Design the shaft of a 2000 rpm servo motor. Positions are from the mounting face, positive to the rear.
- Output: 38 k6, from -80 to 0, plain, with an M12 centre thread.
- Front bearing, bore 40, from 21 to 39, held both ways; a 1.75 mm circlip sits in front of it. A seal ring of the same bore fills 1 to 19.25.
- Rotor core, 175 long from 82, bore 47.94, with a key tab 5.8 wide reaching in to radius 21.9. An 8 mm balancing disc lies at each end.
- Rear bearing, bore 30, from 292 to 308.
- Encoder: 1:10 taper, 9.25 mm at 317, drawn in by an M5 screw.
- Loads: 1,500 N across at -40, and 140 N m.
- Shaft-end run-out within 0.05 mm.
- 2,000 a year.

Every part must slide on from one end, so the diameters fall away from a single 54 mm collar at 66 to 74. Disc and core stop against it from the rear. In front, the 48 mm section forms the shoulder for the 40 mm bearing at 39.

C45 is turned from bar and its seats are ground between centres, which keeps them true to one another. The rear seat's axis is held in a zone 0.03 mm across about the front one's, and the output's in one of 0.02.

The circlip groove, 37.5 mm across, is the critical section. Bending there is 1,500 x 61/5,180 = 18 N/mm² and torsion 13.5, which C45 bears easily even with the notch.

A keyway 6 wide and 2.5 deep runs out at the rear of the core seat, so the core's tabs can enter. The encoder's taper lies 2 mm inside the tail, behind a 60 degree centre that protects its mouth during grinding.

The part in build123d (millimetres):

```python
"""Shaft."""

from math import radians, tan
from build123d import *

LEAD_IN = 0.5
PITCH = {3: 0.5, 4: 0.7, 5: 0.8, 8: 1.25, 12: 1.75}
DRILL_POINT = 140
FRONT_BEARING, FRONT_BEARING_AT = (40, 80, 18), 21  # 6208: bore, outside, width
REAR_BEARING, REAR_BEARING_AT = (30, 62, 16), 292  # 6206
CLIP_GROOVE_D = 37.5
CLIP_GROOVE_W = 1.85
CAP_AT = FRONT_BEARING_AT + FRONT_BEARING[2]
WAVE_AT = REAR_BEARING_AT + REAR_BEARING[2]
STACK_AT, STACK_L = 82, 175
STACK_END = STACK_AT + STACK_L
SHAFT_D, SHAFT_L = 38, 80  # IEC 60072 shaft end, k6
CENTRE_TAP = (12, 28, 37)  # DIN 332 DS M12
CENTRE_MOUTH, CENTRE_BORE, CENTRE_CONE, CENTRE_DEPTH = 18.1, 13, 4.4, 9.5
SEAT_GRIP = 0.01  # within k6 on the shaft end and k5 on the bearing seats
CORE_SEAT_D, COLLAR_D, COLLAR_L, NECK_D = 48, 54, 8, 37
TAIL_D, TAIL_AT, TAIL_CENTRE = 28, 319, 2  # a 60 degree centre guards the taper
TAPER_D, TAPER_L, TAPER_TAP = 9.25, 10, (5, 24.5, 27.5)  # encoder taper 1:10, its mouth within 0.005
TAPER_AT = TAIL_AT - TAIL_CENTRE
KEY_W, KEY_DEPTH = 6, 2.5
DISC_L = 8


def slope(angle):
    return tan(radians(angle))


def outline(points, plane=Plane.XY):
    """A sketch through the points, with the corners rounded that have a radius."""
    with BuildSketch(plane) as sketch:
        with BuildLine():
            Polyline(*[p[:2] for p in points], close=True)
        make_face()
        for x, y, radius in (p for p in points if len(p) > 2):
            fillet(sketch.vertices().sort_by_distance((x, y, 0))[0], radius)
    return sketch.sketch


def section(points):
    return outline(points, Plane.XZ)


def on_axis(points):
    """The section that lies between the points and the axis."""
    return section([(0, points[0][1]), *points, (0, points[-1][1])])


def ring(inner_r, outer_r, z0, z1):
    return section([(inner_r, z0), (outer_r, z0), (outer_r, z1), (inner_r, z1)])


def blind_hole(d, depth):
    """A drilled hole with its point, from z = 0 down."""
    with BuildPart() as hole:
        revolve(section([(0, 0), (d / 2, 0), (d / 2, -depth), (0, -depth - d / 2 / slope(DRILL_POINT / 2))]), Axis.Z)
    return hole.part


def tapped_hole(size, tapped, drilled):
    with BuildPart() as hole:
        add(blind_hole(size - PITCH[size], drilled))
        revolve(ring(0, size / 2, -tapped, 0), Axis.Z)
    return hole.part


def facing(origin, way):
    return Location(Plane(origin, z_dir=way))


FRONT = (0, 0, -1)
REAR = (0, 0, 1)


def step_up(r, z, way, chamfer_size=LEAD_IN):
    """The chamfered start of a diameter on the shaft."""
    return [(r - chamfer_size, z), (r, z + way * chamfer_size)]


END_R, FRONT_SEAT_R, REAR_SEAT_R = ((d + SEAT_GRIP) / 2 for d in (SHAFT_D, FRONT_BEARING[0], REAR_BEARING[0]))
COLLAR_END, CORE_SEAT_END = STACK_AT - DISC_L, STACK_END + DISC_L + 2
SHAFT_FRONT = [*step_up(END_R, -SHAFT_L, 1, 1.5), (END_R, 0), *step_up(FRONT_SEAT_R, 0, 1, 0.3), (FRONT_SEAT_R, CAP_AT),
               *step_up(CORE_SEAT_D / 2, CAP_AT, 1), (CORE_SEAT_D / 2, COLLAR_END - COLLAR_L),
               *step_up(COLLAR_D / 2, COLLAR_END - COLLAR_L, 1), (COLLAR_D / 2, COLLAR_END)]
SHAFT_REAR = [*step_up(TAIL_D / 2, TAIL_AT, -1), (TAIL_D / 2, WAVE_AT + 1), *step_up(REAR_SEAT_R, WAVE_AT + 1, -1, 0.3),
              (REAR_SEAT_R, REAR_BEARING_AT), *step_up(NECK_D / 2, REAR_BEARING_AT, -1), (NECK_D / 2, CORE_SEAT_END),
              *step_up(CORE_SEAT_D / 2, CORE_SEAT_END, -1, 1), (CORE_SEAT_D / 2, COLLAR_END)]
CENTRE = [(CENTRE_MOUTH / 2, -SHAFT_L), (CENTRE_BORE / 2, CENTRE_CONE - SHAFT_L), (CENTRE_BORE / 2, CENTRE_DEPTH - SHAFT_L)]
TAPER = [(TAPER_D / 2, TAPER_AT), ((TAPER_D - TAPER_L / 10) / 2, TAPER_AT - TAPER_L)]
TAIL_MOUTH = [(TAPER_D / 2 + TAIL_CENTRE * slope(30), TAIL_AT), *TAPER]
TAPER_RELIEF_D, TAPER_RELIEF = 8, TAIL_CENTRE + TAPER_L + 2
KEYWAY_FROM = STACK_AT - KEY_W / 2 - 1

with BuildPart() as shaft:
    revolve(on_axis(SHAFT_FRONT + SHAFT_REAR[::-1]), Axis.Z)
    revolve(ring(CLIP_GROOVE_D / 2, SHAFT_D, FRONT_BEARING_AT - CLIP_GROOVE_W, FRONT_BEARING_AT), Axis.Z, mode=Mode.SUBTRACT)
    revolve(on_axis(CENTRE), Axis.Z, mode=Mode.SUBTRACT)
    revolve(on_axis(TAIL_MOUTH), Axis.Z, mode=Mode.SUBTRACT)
    with Locations(facing((0, 0, -SHAFT_L), FRONT)):
        add(tapped_hole(*CENTRE_TAP), mode=Mode.SUBTRACT)
        add(blind_hole(CENTRE_BORE, CENTRE_DEPTH), mode=Mode.SUBTRACT)
    with Locations((0, 0, TAIL_AT)):
        add(tapped_hole(*TAPER_TAP), mode=Mode.SUBTRACT)
        add(blind_hole(TAPER_RELIEF_D, TAPER_RELIEF), mode=Mode.SUBTRACT)
    with BuildSketch(Plane((CORE_SEAT_D / 2, 0, 0), x_dir=REAR, z_dir=(1, 0, 0))):  # keyway for the laminations
        SlotCenterPoint(((KEYWAY_FROM + CORE_SEAT_END + KEY_W) / 2, 0), (KEYWAY_FROM, 0), KEY_W)
    extrude(amount=KEY_DEPTH, both=True, mode=Mode.SUBTRACT)

result = shaft.part
```
